- Front, ends and edges of a control box under a lighted mirror; hands use it daily. 300 a year.
- Datum: x from the box's middle, y from its underside, z from its back.
- Chassis it closes: y 2 to 86, 54 mm deep, end faces at x ±182.3 with M3 nuts at y 19 and 69, z 13. The mirror frame begins at y 92.
- Display board behind the front: two potentiometers with M7 bushes at (-80, 17) and (-20, 17). Readouts 10 mm high above them at y 65.5, 30 and 22.5 mm wide. The board needs the front's inside at z 60.5.
- Snap-in switches, barrels 19.8 and 14.8 mm, each with a 1.8 mm key; mains wiring is at the left.
- USB socket with M28 thread; 24 V is at the right.
- Users must see which way a knob gives more.
- Loads: 200 N down, 50 N on a control. Metal must be earthed.

A hand-sized load and many openings suit folded sheet: aluminium 5052-H32, 1.5 mm, laser cut, bent and powder coated.

The front is 368 x 88 mm. Its ends reach back over the chassis with 0.2 mm of gap and take two screws each through 4 mm holes. Lips 18 mm deep along top and bottom stiffen the front and lap the chassis by 10 mm. The corners stay open where bends meet.

Openings for switches and potentiometers are cut 0.5 mm over size, since powder narrows them. Keyways stop the switches from turning. Both switches sit at the left, and the USB socket has a 29 mm hole in the right end. One window opening, 115 x 21 mm, serves both readouts. A 4 mm hole in the left end takes an earth stud.

Round each knob, seven dashes are engraved 0.3 mm deep over the upper half circle. They grow longer clockwise, which shows the way to more.

CAD program (CadQuery, mm):

```python
"""Cover."""

import math

import cadquery as cq

M3_CLEAR = 4
M4 = 4
SEAM = 0.4
BOX_L = 368
BOX_H = 88
BOX_D = 62
SHEET = 1.5
COVER_LIP = 18
COVER_PLAY = 0.5
HOLE_PLAY = 0.5
INSIDE = BOX_D - SHEET
COVER_SCREWS = [(BOX_H / 2 + s * 25, 13) for s in (-1, 1)]  # y, z in each end
ROCKER = (-145, 51)
PRESET = (-160, 20.5)
USB = (29, 38)  # y, z in the right end
ROCKER_D = 19.8
PRESET_D = 14.8
KEY_W = 1.8
USB_THREAD = 28
WINDOW, WINDOW_L, WINDOW_H, WINDOW_R = (-57, 63), 115, 21, 1.5
KNOBS = [(-80, 17), (-20, 17)]
SCALE_R, SCALE_W, SCALE_DEEP = 15.5, 1.2, 0.3
DASHES = [(0, 38), (44, 76), (82, 108), (114, 133), (139, 152), (158, 167), (173, 180)]  # degrees
BUSH_D = 7
COVER_EARTH = (50, 40)
ON = (True, True, False)


def folded(t, width, length, height):
    """A sheet bent to an inside radius of its thickness t, into a channel along Y that is open below."""
    outside = cq.Workplane().box(width, length, height, centered=ON).edges("|Y and >Z").fillet(2 * t)
    inside = cq.Workplane().box(width - 2 * t, length, height - t, centered=ON).edges("|Y and >Z").fillet(t)
    return outside.cut(inside)


def polar(centre, radius, angle):
    """The point at a radius and an angle in degrees about a centre."""
    a = math.radians(angle)
    return centre[0] + radius * math.cos(a), centre[1] + radius * math.sin(a)


m, notch = SHEET / 2, 2 * (2 * SHEET + SEAM)
lip = BOX_D - COVER_LIP

# front and ends
cover = folded(SHEET, BOX_L, BOX_H, BOX_D - COVER_PLAY).translate((0, BOX_H / 2, COVER_PLAY))
# the corners stay open where the bends meet
cover = cover.cut(
    cq.Workplane(origin=(0, 0, BOX_D)).pushPoints([(0, 0), (0, BOX_H)]).box(BOX_L, notch, notch)
)
# lips that stiffen the front and lap the chassis
cover = cover.union(
    folded(SHEET, BOX_H, BOX_L - notch, COVER_LIP)
    .rotate((0, 0, 0), (0, 0, 1), 90)
    .translate((0, BOX_H / 2, lip))
)
cover = cover.union(
    cq.Workplane(origin=(0, 0, lip))
    .pushPoints([(0, m), (0, BOX_H - m)])
    .box(BOX_L - 2 * (SHEET + SEAM), SHEET, COVER_LIP - notch / 2, centered=ON)
)

cover = cover.cut(
    cq.Workplane(origin=(*WINDOW, INSIDE))
    .box(WINDOW_L, WINDOW_H, SHEET, centered=ON)
    .edges("|Z")
    .fillet(WINDOW_R)
)
front = cq.Workplane("XY", origin=(0, 0, BOX_D))
for d, places in ((ROCKER_D, [ROCKER]), (PRESET_D, [PRESET]), (BUSH_D, KNOBS)):
    cover = cover.copyWorkplane(front).pushPoints(places).hole(d + HOLE_PLAY, SHEET)
for d, place in ((ROCKER_D, ROCKER), (PRESET_D, PRESET)):  # the switches' keyways
    cover = cover.cut(
        cq.Workplane(origin=(place[0] + d / 2, place[1], INSIDE))
        .rect(KEY_W + HOLE_PLAY, KEY_W + HOLE_PLAY)
        .extrude(SHEET)
    )

right = cq.Workplane("YZ", origin=(BOX_L / 2, 0, 0))
cover = cover.copyWorkplane(right).pushPoints(COVER_SCREWS).hole(M3_CLEAR)
cover = cover.copyWorkplane(right).pushPoints([USB]).hole(USB_THREAD + 1, SHEET)
left = cq.Workplane("YZ", origin=(SHEET - BOX_L / 2, 0, 0))
cover = cover.copyWorkplane(left).pushPoints([COVER_EARTH]).hole(M4, SHEET)  # earth stud

scale = cq.Workplane("XY", origin=(0, 0, BOX_D))
r_in, r_out = SCALE_R - SCALE_W / 2, SCALE_R + SCALE_W / 2
for knob in KNOBS:
    for start, end in DASHES:
        middle = (start + end) / 2
        scale = (
            scale.moveTo(*polar(knob, r_out, start))
            .threePointArc(polar(knob, r_out, middle), polar(knob, r_out, end))
            .lineTo(*polar(knob, r_in, end))
            .threePointArc(polar(knob, r_in, middle), polar(knob, r_in, start))
            .close()
        )
cover = cover.cut(scale.extrude(-SCALE_DEEP))

result = cover
```
